In a blast cabinet, work lies on a mesh over five crossbars, and grit falls through into a hopper. This part holds the bars. It is clamped between shell and hopper, with foam tape squeezed to 1 mm above and below. Plan sizes are from the cabinet's centre, x along the long side, in mm. The shell's lower flanges are 25 wide, 860 × 560 outside; the legs' inner faces share that outline. The hopper's rim is 852 × 552 outside, and its opening 779 × 478. Sixteen M6 screws pass through all: x = 0, ±150, ±300 at y = ±266, and x = ±416 at y = 0, ±190. The bars, 506 long, lie across at x = 0, ±150, ±300; their sides, 470 long, hang down. Work puts up to 500 N on one bar, near its end at worst. Sharp grit everywhere. 3,000 a year.

The frame is a thin layer in a clamped stack, so it has to be flat, and its opening does most of the work. I laser cut it from 1.2 mm DC01 steel and fold an 8 mm lip down all round. The crossbars are welded on before powder coating.

Outside it is 858 × 558 mm, 1 mm clear of the legs. The lip surrounds the hopper's rim with 1.8 mm to spare, covers the taped joint and stiffens the edge.

The opening is 760 × 476 mm. It lets the bars' sides hang through with 3 mm at each end, and the bars' ends rest on 15 mm of frame. It is also a little smaller than the hopper's, so grit drops inside and not onto the rim.

The frame's inner edge lies 28 mm from the screws and would bend under 500 N by itself. The hopper's rim, just below, has to share that load. This is a weak spot, to be tested.

The part in CadQuery (millimetres):

```python
"""Floor frame."""

import cadquery as cq

SHEET = 1.2
BEND = 2 * SHEET  # what a square bend takes off a panel's edge
CLEAR = {4: 4.5, 5: 6, 6: 7.5}  # clearance holes; M5 and M6 take up the scatter of the bends
HALF_W, HALF_D = 430, 280
FRAME_LIP, FRAME_HOLE, FRAME_PLAY, RIM_BOLT = 8, (760, 476), 1, 14
BARS_X = range(-300, 301, 150)
RIM_BOLTS = [(x, s * (HALF_D - RIM_BOLT)) for s in (-1, 1) for x in BARS_X] + [(s * (HALF_W - RIM_BOLT), y) for s in (-1, 1) for y in (-190, 0, 190)]  # one at each end of each crossbar


def channel(plane, half, reach, depth):
    """A sheet with two opposite edges folded down, `half` its flat's half width, `reach` its half length."""
    outer = half + BEND
    inner = outer - SHEET
    return (
        cq.Workplane(plane)
        .moveTo(-outer, -depth)
        .lineTo(-outer, -BEND)
        .tangentArcPoint((-half, 0), relative=False)
        .lineTo(half, 0)
        .tangentArcPoint((outer, -BEND), relative=False)
        .lineTo(outer, -depth)
        .lineTo(inner, -depth)
        .lineTo(inner, -BEND)
        .tangentArcPoint((half, -SHEET), relative=False)
        .lineTo(-half, -SHEET)
        .tangentArcPoint((-inner, -BEND), relative=False)
        .lineTo(-inner, -depth)
        .close()
        .extrude(reach, both=True)
    )


def pan(depth, play=0):
    """A tray between the legs, its four edges folded down."""
    x, y = HALF_W - play - BEND, HALF_D - play - BEND
    return channel("XZ", x, y, depth).union(channel("YZ", y, x, depth))


opening = cq.Workplane("XY").rect(*FRAME_HOLE).extrude(-SHEET).edges("|Z").fillet(8)

frame = (
    pan(FRAME_LIP, FRAME_PLAY)
    .faces(">Z")
    .workplane(origin=(0, 0, 0))
    .pushPoints(RIM_BOLTS)
    .hole(CLEAR[6])
    .cut(opening)
)

result = frame
```
